A robot arm stands on a steel pedestal inside a cabinet. This is the pedestal's base. Positions are from the arm's vertical axis.

- It rests on the cabinet's aluminium floor. M10 screws go through both into the chassis at (±135, ±132.5) mm.
- Above it stands a box of 6 mm steel plates: two walls 280 mm long in x, their middles at y = ±82, and two walls 158 mm long between them at x = ±82.
- Cables come up through a 66 mm duct on the axis and need room to spread.
- An M4 earth stud goes at (60, 130).
- Loads: the outstretched arm tips the pedestal with 250 N m. A hoist also lifts the whole 300 kg machine by the pedestal.
- Dry interior, 50 a year.

The screws stand outside the box, so the plate works as a short bracket at each corner. Tipping is worst across a diagonal, where it pulls 250 / 0.378 = 661 N on one screw. Hoisting is worse: 300 kg on four screws is 736 N each.

From a screw to the nearest wall's face is 47.5 mm, which makes 35 N m. Over a strip 60 mm wide, 8 mm plate sees 35,000 / 640 = 55 MPa, well inside S235. The same steel welds directly to the box.

The outline is 310 x 305 mm with 15 mm corners, which leaves 20 mm from each screw's centre to the edge and 15 mm beyond the long walls for the weld. The 11 mm holes allow for weld shrinkage. The middle hole is 116 mm, 25 mm clear of the duct all round and still inside the box. Laser cutting gives the whole shape; only the earth thread is tapped.

CAD program (FreeCAD, mm):

```python
"""Pedestal foot."""

import FreeCAD as App
import Part
from FreeCAD import Vector

CLEAR = {2: 2.4, 3: 3.4, 4: 4.5, 5: 5.5, 6: 6.6, 8: 9, 10: 11, 12: 12.5}
QUARTERS = [(-1, -1), (-1, 1), (1, 1), (1, -1)]
WEB_Y = 120
COLUMN = 25
COLUMN_XS = (135, 470)
COLUMNS = [(sx * x, sy * (WEB_Y + COLUMN / 2)) for x in COLUMN_XS for sx, sy in QUARTERS]
DUCT_D = 66
PEDESTAL_EARTH = (60, 130)
PEDESTAL_FOOT = (310, 305, 8)


def holes(plate, points, d):
    """Round holes through the plate."""
    height = PEDESTAL_FOOT[2] + 2
    return plate.cut([Part.makeCylinder(d / 2, height, Vector(x, y, -1)) for x, y in points])


length, width, thickness = PEDESTAL_FOOT
foot = Part.makeBox(length, width, thickness, Vector(-length / 2, -width / 2, 0))
foot = foot.makeFillet(15, [e for e in foot.Edges if e.BoundBox.ZLength > thickness / 2])
foot = holes(foot, COLUMNS[:4], CLEAR[10])
foot = holes(foot, [(0, 0)], DUCT_D + 50)
foot = holes(foot, [PEDESTAL_EARTH], 4)

result = foot
Part.show(result)
```
